A child switches a toy quadcopter on by pressing this piece, which passes the push from the dome's surface to a small switch inside. Datum: the switch knob's top at rest is z 0; the guide's axis is x 0, y 0; x points away from the craft's axis; mm.
- Switch: 2 mm knob at x -2, clicks at 4 N after 0.25 mm.
- Guide in the dome: bore 6.1 at its lower end, z 5.2, opening upward by 0.6° a side. A ledge fills the bore beyond x 1.2, from z 5.2 to 6.4.
- Dome's outer surface: a ball of radius 25.8 about x -18.5, z -2.1.
- Goes in from above, after the dome is fixed, and must then stay in.
- It must never hold the switch down by itself.
- Press: up to 10 N.
- Needed: 200,000 a year.

The button has to go in from outside and then hold itself, so it snaps in. ABS, injection moulded, gives a stiff cap and legs that can spring.

The body is 5.9 mm across and hollow. Slits divide its lower part into four prongs. Two are legs, 1.6 mm wide, with square barbs that reach 3.5 mm from the axis and catch 0.45 mm under the guide. A leg is about 1.15 mm thick and 7.4 mm long down to its barb, so going in strains it by 1.5 x 1.15 x 0.45 / 7.4², about 1.4%.

The third prong carries a 1.7 mm stem, set 2 mm off the axis to meet the knob. The fourth is cut short above the ledge. Both the barbs and this prong have 0.6 mm of play, so tolerances can't keep the switch pressed, and the ledge takes over if a hard push goes that far.

The cap follows the dome's curve and stands 0.4 mm proud, so a finger finds it.

The part in build123d (millimetres):

```python
"""Power button. z = 0 is the tip of the stem; x points away from the dome's axis. The cap follows the dome."""

import math
from build123d import *

HEIGHT = 60
DRAFT = 1
FINE_DRAFT = 0.6  # slender posts, ribs and bores
SIDE_WALL = 1.1  # thickness of the cap
PLAY = 0.2
LEAD_IN = 0.3
SEAT_Z = 41  # floor of the dome's seat
DOME_D = 50
FOAM_SQUEEZE = 0.5  # the rim sinks so far into the foam
DOME_Z = SEAT_Z - FOAM_SQUEEZE
DOME_H = HEIGHT - DOME_Z
DOME_R = (DOME_D**2 / 4 + DOME_H**2) / (2 * DOME_H)
BUTTON_R = 18.5
BUTTON_D = 6
BUTTON_PROUD = 0.4
GUIDE_Z = 41.5
LEDGE_T = 1.2
LEG_W, LEG_ROOT_Z, LEG_BORE = 1.6, 48.3, 3.2  # two legs that snap the button into the guide
LEG_BARB_R, LEG_BARB_L = 3.5, 1.5
BUTTON_PLAY = 0.6  # up to the barbs and down to the guide's ledge, so that no stack of tolerances holds the switch down
LEG_BARB_Z = GUIDE_Z - BUTTON_PLAY
STEM_D, STEM_OFFSET, PRONG_W = 1.7, 2, 2.2
BOARD_T = 0.8
BOARD_Z = 33
BOARD_TOP_Z = BOARD_Z + BOARD_T
SWITCH_H = 2.5
BUTTON_Z = BOARD_TOP_Z + SWITCH_H
DOWN = (Align.CENTER, Align.CENTER, Align.MAX)


def lean(height, angle=DRAFT):
    """How far a drafted wall moves over that height."""
    return height * math.tan(math.radians(angle))


def peg(d, height, angle=FINE_DRAFT):
    """A drafted round that is d across at its tip. Its root is on z = 0; a negative height hangs down."""
    root = d / 2 + lean(abs(height), angle)
    if height > 0:
        return Solid.make_cone(root, d / 2, height)
    return Solid.make_cone(d / 2, root, -height, Plane.XY.offset(height))


def turned(*points):
    """A solid of revolution from (radius, z) corners."""
    with BuildPart() as body:
        with BuildSketch(Plane.XZ):
            with BuildLine():
                Polyline(*points, close=True)
            make_face()
        revolve()
    return body.part


def dome_ball(radius):
    """A ball about the dome's centre, in the dome's coordinates: z = 0 is its rim."""
    return Solid.make_sphere(radius, Plane.XY.rotated((0, 0, 112)).offset(DOME_H - DOME_R))


def button_hollow():
    """The button's inside, and the slits that leave four prongs: the stem, two legs, and a short one over the guide's ledge."""
    height, slit_h = HEIGHT - BUTTON_Z, LEG_ROOT_Z - BUTTON_Z
    slit = BUTTON_D + 2 * lean(slit_h, FINE_DRAFT)
    with BuildPart() as hollow:
        add(peg(LEG_BORE, height))
        add(Pos(-BUTTON_R, 0, DOME_Z - BUTTON_Z) * dome_ball(DOME_R + BUTTON_PROUD - SIDE_WALL), mode=Mode.INTERSECT)
        with BuildSketch():
            with GridLocations(LEG_W + BUTTON_D, PRONG_W + BUTTON_D, 2, 2):
                Rectangle(slit, slit)
        extrude(amount=slit_h, taper=FINE_DRAFT)
        Box(BUTTON_D, 2 * PRONG_W - LEG_W, GUIDE_Z + LEDGE_T + BUTTON_PLAY - BUTTON_Z, align=(Align.MIN, Align.CENTER, Align.MIN))
        with Locations((-STEM_OFFSET, 0, height)):
            add(peg(STEM_D, -height), mode=Mode.SUBTRACT)
    return hollow.part


r, barb = (BUTTON_D - PLAY / 2) / 2, LEG_BARB_Z - BUTTON_Z
with BuildPart() as barbs:
    add(turned((0, barb), (LEG_BARB_R, barb), (LEG_BARB_R, barb - LEAD_IN), (r - LEAD_IN, barb - LEG_BARB_L), (0, barb - LEG_BARB_L)))
    Box(LEG_W, 2 * BUTTON_D, HEIGHT, mode=Mode.INTERSECT)
with BuildPart() as button:
    add(turned((0, 0), (r - lean(barb, FINE_DRAFT), 0), (r, barb), (r - lean(HEIGHT - LEG_BARB_Z, FINE_DRAFT), HEIGHT - BUTTON_Z), (0, HEIGHT - BUTTON_Z)))
    add(Pos(-BUTTON_R, 0, DOME_Z - BUTTON_Z) * dome_ball(DOME_R + BUTTON_PROUD), mode=Mode.INTERSECT)
    with Locations((0, 0, barb)):
        Box(LEG_W + PLAY, 2 * BUTTON_D, barb, align=DOWN, mode=Mode.SUBTRACT)
    add(barbs.part)
    add(button_hollow(), mode=Mode.SUBTRACT)

result = button.part
```
